This pulley turns the upper arm of a desk robot and is also its pivot on that side. From the arm's flat side as z = 0, on the shoulder axis, it runs in a 45 x 58 x 7 mm ball bearing between z = 4 and 11, in a fixed plate whose outer face is at z = 11; it takes a 5GT belt 20 mm wide, with its middle at z = 22.5, on 60 teeth, under a cover that starts at z = 36.5. The arm offers three M5 inserts and, between them, three radial slots for 6 mm dowels, all on a 34 mm circle; a stall gives 25 Nm, the belt has to slide on from outside, and 100 pulleys are made a year.

Teeth, hub and bearing journal come as one PETG print, so the belt's torque passes no joint before the arm. It is printed on its outer face, with teeth and journal upright.

The journal is 45.04 mm across, a light press in the bearing, up to a shoulder at z = 11 that touches only the inner ring. The teeth run from z = 12 to 33, so they clear the fixed plate by 1 mm and the cover by 3.5 mm. There is no flange, which lets the belt slide on.

Three 6 mm dowels, pressed 8 mm deep, carry the torque: 25 / (3 x 0.017) = 490 N each, or 10 MPa on 6 x 8 mm of plastic. Three M5 x 35 screws, sunk 5 mm, only clamp.

The rim is hollowed from the inner side, leaving a 6 mm web and six ribs of 4 mm between hub and rim. A 20 mm bore runs through the hub.

The model, in CadQuery:

```python
"""Shoulder pulley."""

import math
import cadquery as cq

# 6809
BEARING_BORE = 45
BEARING_LAND = 49.5  # land: the inner ring's outside
# 5GT
PITCH = 5
CORD = 0.57  # cord: from the pulley's tips out to the pitch line
GROOVE = 3.2
DEPTH = 2
BELT_WIDTH = 20
TEETH = 60
CLEARANCE = {3: 3.4, 4: 4.5, 5: 5.5, 6: 6.6}
CAP_HEAD = {3: 5.5, 4: 7, 5: 8.5, 6: 10}  # ISO 4762
PRESS = 0.04
LEAD_IN = 0.5
BLOCK_HALF = 34
SIDE_PLATE = 10
SHOULDER_BELT_Z = 55.5
HUB_CIRCLE = 34
HUB_BORE = 20
BEAM_HALF = 33
SHOULDER_SEAM = BLOCK_HALF + SIDE_PLATE
JOURNAL = SHOULDER_SEAM - BEAM_HALF  # from the arm's flat side to the fixed plate's outer face
SHOULDER_FACE = SHOULDER_BELT_Z + BELT_WIDTH / 2 + 0.5 - BEAM_HALF  # the pulley's outer face, from the arm's flat side
DOWEL_D = 6
DOWEL_HELD = 8
SCREW_D = 5
SCREW_GRIP = SHOULDER_FACE - 5


def hub_holes(d, z0, z1, start):
    """Three round holes on the hub's circle."""
    return (
        cq.Workplane("XY", origin=(0, 0, z0))
        .polarArray(HUB_CIRCLE / 2, start, 360, 3)
        .circle(d / 2)
        .extrude(z1 - z0)
    )


def tip_r(count):
    return count * PITCH / (2 * math.pi) - CORD


def printed_teeth(count, z0, z1):
    """The toothed body of a large pulley of 5 mm pitch."""
    r = tip_r(count)
    half = [(0.3, GROOVE / 2 + 0.35), (-DEPTH, GROOVE / 2 - 0.5)]  # straight flanks, 0.1 clear of the belt's round teeth
    groove = (
        cq.Workplane("XY")
        .polyline(half + [(x, -y) for x, y in reversed(half)])
        .close()
        .extrude(z1 - z0)
        .val()
    )
    grooves = (
        cq.Workplane("XY", origin=(0, 0, z0))
        .polarArray(r, 180 / count, 360, count)
        .eachpoint(lambda loc: groove.moved(loc))
    )
    return cq.Workplane("XY", origin=(0, 0, z0)).circle(r).extrude(z1 - z0).cut(grooves)


def journal(top):
    """Pressed into a 6809 bearing's inner ring, up to a shoulder, and dowelled to the link behind."""
    seat, land = (BEARING_BORE + PRESS) / 2, BEARING_LAND / 2
    return (
        cq.Workplane("XZ")
        .polyline([(0, 0), (seat - LEAD_IN, 0), (seat, LEAD_IN), (seat, JOURNAL), (land, JOURNAL), (land, top), (0, top)])
        .close()
        .revolve(360, (0, 0, 0), (0, 1, 0))
        .cut(hub_holes(DOWEL_D - PRESS, 0, DOWEL_HELD, 105))
    )


def joint_pulley(count, face):
    """Without a flange, so that the belt slides on from the side; the motor's pulley guides it."""
    teeth, r = face - BELT_WIDTH - 1, tip_r(count)
    recess = cq.Workplane("XY", origin=(0, 0, teeth)).circle(r - 7).extrude(face - 6 - teeth)
    ribs = (
        cq.Workplane("XY", origin=(0, 0, teeth))
        .polarArray(BEARING_LAND / 2 - 1, 15, 360, 6)
        .rect(r - BEARING_LAND / 2 - 5, 4, centered=(False, True))
        .extrude(face - teeth - 1)
    )
    return printed_teeth(count, teeth, face).cut(recess).union(journal(face)).union(ribs)


result = (
    joint_pulley(TEETH, SHOULDER_FACE)
    .cut(cq.Workplane("XY").circle(HUB_BORE / 2).extrude(SHOULDER_FACE))
    .cut(hub_holes(CLEARANCE[SCREW_D], -0.5, SCREW_GRIP + 0.5, 45))
    .cut(hub_holes(CAP_HEAD[SCREW_D] + 0.8, SCREW_GRIP, SHOULDER_FACE, 45))
)
```
